- Job: take torque from the first planet carrier of a reducer to the three planets of the second stage. Distances run forward from the carrier's rear face.
- Carrier: 6 mm thick, with a toothed bore of 21 grooves, module 0.5, 20°, shift +0.2; 9.8 mm bore, 10.7 mm across the groove bottoms. The joint must not work loose.
- Planets: 31 teeth, no shift, on 13.1 mm radius, from 10.7 to 23.7 mm.
- Fixed ring of 84 teeth; ratio 5 to 1.
- On the way it passes a washer of 12.2 mm bore and a 13 mm hole, which ends at 23.8 mm. The carrier, and the gear with it, can float 0.1 mm forward before the washer stops it.
- Load: 7.6 N m peak in both directions, 225 rpm, greased.

The motor maker needs 2,000 a year.

For 5 to 1 the sun needs 84 / 4 = 21 teeth, the same number and form as the carrier's grooves. So one hob pass cuts the whole length, and the gear's own teeth serve as its spline. There is no shoulder to stop the hob.

Over the first 6 mm the tips are turned down and ground to 10.72 mm. They press by 0.02 mm into the groove bottoms, which centres the gear and holds it. Ahead of that the teeth keep their full 11.7 mm, which still clears the washer, and their step stops against the carrier. A grinding wheel can't leave a sharp inner corner at the step, and the carrier's groove bottoms are chamfered by only 0.05 mm there, so a plain corner could hold the step off. The tips therefore have an undercut from 5.5 to 6 mm, 0.15 mm deep, in which the wheel runs out. It costs the spline about 2% of its flank.

Less the chamfers and the undercut, the spline has about 21 × 5.3 × 0.45 = 50 mm² of flank. At 7.6 N m it carries about 1,480 N, or 30 MPa. The running flanks are pressed far harder, so the steel is 16MnCr5, case hardened. The length of 23.4 mm stops 0.4 mm short of the hole's end, which leaves 0.3 mm at the carrier's full float. A gear that reached the planets' far edge, at 23.7 mm, would have only 0.1 mm there. The float uses up all of that, so with any error in length the gear's end would rub before the washer took the thrust. The shorter gear gives up 0.3 of the 13 mm of tooth width.

The model, in build123d:

```python
"""Output sun."""

import math
from build123d import *

COVER_L = 19
REAR_BELL_L = 23
BARE_STACK_L = 58
FRONT_BELL_L = 15
X_REAR_BELL = COVER_L
X_FRONT_BELL = X_REAR_BELL + REAR_BELL_L + BARE_STACK_L
X_RING = X_FRONT_BELL + FRONT_BELL_L
EDGE, LEAD_IN = 0.3, 0.5  # chamfers on bare edges, and on spigots and seats
PRESS = 0.02
END_FLOAT = 0.1
FRONT_SPIGOT_L = 10
X_MOTOR_SHAFT_END = X_RING + FRONT_SPIGOT_L
MODULE = 0.5
PRESSURE_ANGLE = 20
BACKLASH = 0.04
FACE_1 = 8
SUN_2 = (21, 0.2)
FACE_2 = 13
CARRIER_T = 6
WASHER_T = 0.5
REAR_CHEEK = 4
SPLINE_D = 10.7
SPLINE_RELIEF_W, SPLINE_RELIEF_DEEP = 0.5, 0.15  # undercut where the ground tips meet the step
SUN_2_SHORT = 0.3  # short of the planets' far edge, to clear the hole's end when the carrier floats forward
X_PLANET_1 = X_MOTOR_SHAFT_END + WASHER_T + END_FLOAT
X_CARRIER_1 = X_PLANET_1 + FACE_1 + END_FLOAT
X_CARRIER_2 = X_CARRIER_1 + CARRIER_T + WASHER_T + END_FLOAT
X_PLANET_2 = X_CARRIER_2 + REAR_CHEEK + END_FLOAT
SUN_2_L = X_PLANET_2 + FACE_2 - SUN_2_SHORT - X_CARRIER_1


def polar(r, angle):
    return r * math.cos(math.radians(angle)), r * math.sin(math.radians(angle))


def chamfered(outline):
    """The (r, z) corners of a turned outline whose rows are (diameter, z) or (diameter, z, chamfer)."""
    corners = [Vector(row[0] / 2, row[1]) for row in outline]
    points = []
    for k, (corner, row) in enumerate(zip(corners, outline)):
        neighbours = (corners[k - 1], corners[(k + 1) % len(corners)])
        points += [corner + (n - corner).normalized() * row[2] for n in neighbours] if len(row) > 2 else [corner]
    return [(p.X, p.Y) for p in points]


def half_section(outline):
    with BuildSketch(Plane.XZ) as sketch:
        with BuildLine():
            Polyline(chamfered(outline), close=True)
        make_face()
    return sketch.sketch


def pitch_d(gear):
    return MODULE * gear[0]


def tip_d(gear):
    return pitch_d(gear) + 2 * MODULE * (1 + gear[1])


def root_d(gear):
    return pitch_d(gear) - 2 * MODULE * (1.25 - gear[1])


def flanks(gear, inner_d, outer_d, thinner):
    """Points on the involute flanks of all teeth, in order round the gear; a tooth is centred on x."""
    teeth, shift = gear
    alpha = math.radians(PRESSURE_ANGLE)
    base_d = pitch_d(gear) * math.cos(alpha)
    involute = lambda angle: math.tan(angle) - angle
    thickness = MODULE * (math.pi / 2 + 2 * shift * math.tan(alpha)) - thinner
    half = lambda d: math.degrees(thickness / pitch_d(gear) + involute(alpha) - involute(math.acos(min(base_d / d, 1))))
    steps = [inner_d + (outer_d - inner_d) * k / 4 for k in range(5)]
    return [[polar(d / 2, k * 360 / teeth + side * half(d)) for d in steps[::-side]] for k in range(teeth) for side in (-1, 1)]


def toothed(sides):
    """The section that these flanks bound, with arcs for tips and roots."""
    edges = []
    for side, following in zip(sides, sides[1:] + sides[:1]):
        land = (Vector(side[-1]) + Vector(following[0])).normalized() * math.hypot(*side[-1])
        edges += [Edge.make_spline([Vector(p) for p in side]), Edge.make_three_point_arc(side[-1], land, following[0])]
    return Face(Wire(edges))


def gear_section(gear):
    return toothed(flanks(gear, root_d(gear), tip_d(gear) + 0.1, BACKLASH))


SUN_2_OUTLINE = [
    (0, 0), (SPLINE_D + PRESS, 0, EDGE), (SPLINE_D + PRESS, CARRIER_T - SPLINE_RELIEF_W),
    (SPLINE_D + PRESS - 2 * SPLINE_RELIEF_DEEP, CARRIER_T - SPLINE_RELIEF_W), (SPLINE_D + PRESS - 2 * SPLINE_RELIEF_DEEP, CARRIER_T),
    (tip_d(SUN_2), CARRIER_T), (tip_d(SUN_2), SUN_2_L, LEAD_IN), (0, SUN_2_L)]
outline = SUN_2_OUTLINE
gear = SUN_2
start = 0
end = SUN_2_L

with BuildSketch(Plane.XY.offset(start)) as gaps:
    Circle(tip_d(gear) / 2 + MODULE)
    add(gear_section(gear), mode=Mode.SUBTRACT)
with BuildPart() as wheel:
    revolve(half_section(outline), Axis.Z)
    extrude(gaps.sketch, end - start, mode=Mode.SUBTRACT)

result = wheel.part
```
